The robot's teach pendant needs a place beside a table where an operator can read it standing, lift it out with one hand and hit its stop button without knocking it off.

The datum is the table's side edge and its outer end.
- The table top is 3.4 mm sheet, folded down at the side edge with an outside radius of 6.8 mm. It has two M6 clearance holes 42.5 mm in from the side edge, at 161 and 271 mm from the outer end.
- The next table begins at 428 mm. Holder and pendant stay short of it.
- The pendant is 270 wide, 205 high and 36 mm thick, with edges rounded to 10 mm, and weighs 1.8 kg. Its stop button is 30 mm from the right side and 24 from the top.
- The pendant's cable leaves on the left.

A blow on the button can reach 150 N, square to the pendant. Coolant splashes here. 250 a year.

The blow on the button sets the size, as it falls far outside the two screws. The holder is one piece of 6.35 mm S355, laser cut, bent and powder coated.

Two 25 mm arms lie on the table and bend 39° down over its edge, which tilts the pendant toward a standing reader. The button is about 150 mm down the slope and 70 mm beyond the nearer arm. That arm takes 150 x 180 / 110 = 245 N, or about 220 MPa. In 4.76 mm sheet it would be about 390, over the steel's yield.

The arms carry a back plate that runs on to 366 mm from the table's end, 25 mm past the button's centre. So the pendant cannot tip when it is hit.

Two hooks at the bottom hold the pendant's lower edge. Their lips stand 56 mm high, well over its 36. Their bend radius of 9.5 mm fits inside the pendant's rounded edge. The top is open for lifting out.

CAD program (build123d, mm):

```python
"""Pendant holder. The table's side edge lies at x = 332.5, its outer end at y = -761 and its top at z = 998."""

import math
from build123d import *

TABLE_TOP = 998
TABLE_W = 665
HOLDER_SLOPE, HOLDER_L, HOLDER_LIP, HOLDER_ARMS, HOLDER_HOOKS, HOLDER_SCREW_X = 39, 330, 56, (-600, -490), (-605, -450), 290
HOLDER_T, HOLDER_R, HOLDER_ARM_W = 6.35, 9.5, 25
HOLDER_BACK, HOLDER_WING = (125, 270), -395  # the back plate down the slope, and its edge beyond the stop button
METRIC = {1.6: (0.35, 1.8, 1.5, 3), 2: (0.4, 2.4, 1.5, 3.8), 2.5: (0.45, 2.9, 2, 4.5), 3: (0.5, 3.4, 2.5, 5.5), 4: (0.7, 4.5, 3, 7), 5: (0.8, 5.5, 4, 8.5), 6: (1, 6.6, 5, 10), 8: (1.25, 9, 6, 13), 10: (1.5, 11, 8, 16), 12: (1.75, 13.5, 10, 18)}


def bevelled(corners):
    """An outline from (x, y) corners; a third number chamfers that corner."""
    out = []
    for before, corner, after in zip([corners[-1], *corners], corners, [*corners[1:], corners[0]]):
        here = Vector(corner[:2])
        out += [here + (Vector(other[:2]) - here).normalized() * corner[2] for other in (before, after)] if len(corner) > 2 else [here]
    return [(p.X, p.Y) for p in out]


def half_section(corners):
    with BuildSketch(Plane.XZ) as half:
        Polygon(*bevelled([(d / 2, *rest) for d, *rest in corners]), align=None)
    return half.sketch


def turned(*corners, mode=Mode.ADD):
    """Revolves a half section about z: corners are (diameter, z) or (diameter, z, chamfer)."""
    return revolve(half_section(corners), Axis.Z, mode=mode)


def cut_at(spots, *corners):
    """Takes a turned shape out at each spot."""
    cutter = turned(*corners, mode=Mode.PRIVATE)
    add([spot * cutter for spot in spots], mode=Mode.SUBTRACT)


def clear(m):
    return METRIC[m][1]


def pierce(spots, d, depth):
    """Cut or cored holes."""
    cut_at(spots, (0, 0.5), (d, 0.5), (d, -depth - 0.5), (0, -depth - 0.5))


def outline(plane, corners):
    """A sketch through (x, y) corners; a third number rounds that corner."""
    with BuildSketch(plane) as shape:
        Polygon(*[c[:2] for c in corners], align=None)
        for x, y, radius in (c for c in corners if len(c) > 2):
            fillet(shape.vertices().sort_by_distance((x, y, 0))[0], radius)
    return shape.sketch


def plate(plane, corners, thickness, mode=Mode.ADD):
    return extrude(outline(plane, corners), abs(thickness), dir=plane.z_dir * math.copysign(1, thickness), mode=mode)


def fold(plane, start, end, t, angle=90, corners=(), radius=None):
    """A bend, of radius t unless one is given, along the plane's x, from start to end, with its flange. The plane is the sheet's inner face and its y points over the edge; gives the flange's inner face."""
    edge = outline(Plane(plane.origin, x_dir=plane.x_dir, z_dir=-plane.y_dir), [(start, -t), (end, -t), (end, 0), (start, 0)])
    revolve(edge, Axis(plane.origin + plane.z_dir * (radius or t), plane.x_dir), angle)
    flange = folded(plane, radius or t, angle)
    if corners:
        plate(flange, corners, -t)
    return flange


def folded(plane, radius, angle=90):
    return Plane(plane.location * Pos(0, 0, radius) * Rot(angle, 0, 0) * Pos(0, 0, -radius))


def tab(start, end, length, radius):
    return [(start, 0), (end, 0), (end, length, radius), (start, length, radius)]


HOLDER_EDGE = Plane((TABLE_W / 2 - 2, 0, TABLE_TOP), x_dir=(0, 1, 0), z_dir=(0, 0, -1))
HOLDER_END = HOLDER_L - HOLDER_T - HOLDER_R
HOLDER_FACE = Plane(folded(HOLDER_EDGE, HOLDER_R, HOLDER_SLOPE).location * Pos(0, HOLDER_END, -HOLDER_T) * Rot(0, 180, 0))
HOLDER_SCREWS = [Pos(HOLDER_SCREW_X, y, TABLE_TOP + HOLDER_T) for y in HOLDER_ARMS]

t, r, w, end = HOLDER_T, HOLDER_R, HOLDER_ARM_W / 2, HOLDER_END
(a0, a1), (h0, h1), (high, low) = HOLDER_ARMS, HOLDER_HOOKS, HOLDER_BACK
with BuildPart() as holder:
    for y in HOLDER_ARMS:
        plate(HOLDER_EDGE, tab(y - w, y + w, HOLDER_SCREW_X - HOLDER_EDGE.origin.X - w, 5), -t)
        slope = fold(HOLDER_EDGE, y - w, y + w, t, HOLDER_SLOPE, radius=r)
    plate(slope, [(a0 - w, 0), (a0 + w, 0), (a0 + w, 150, 10), (a1 - w, 150, 10), (a1 - w, 0), (a1 + w, 0), (a1 + w, high, 10), (HOLDER_WING, high, 16), (HOLDER_WING, low, 16),
                  (h1 + w, low, 10), (h1 + w, end), (h1 - w, end), (h1 - w, low, 10), (h0 + w, low, 10), (h0 + w, end), (h0 - w, end), (h0 - w, 220), (a0 - w, 150)], -t)
    for y in HOLDER_HOOKS:
        fold(HOLDER_FACE, -y - w, -y + w, t, corners=tab(-y - w, -y + w, HOLDER_LIP - r, 6), radius=r)
    pierce(HOLDER_SCREWS, clear(6), t)

result = holder.part
```
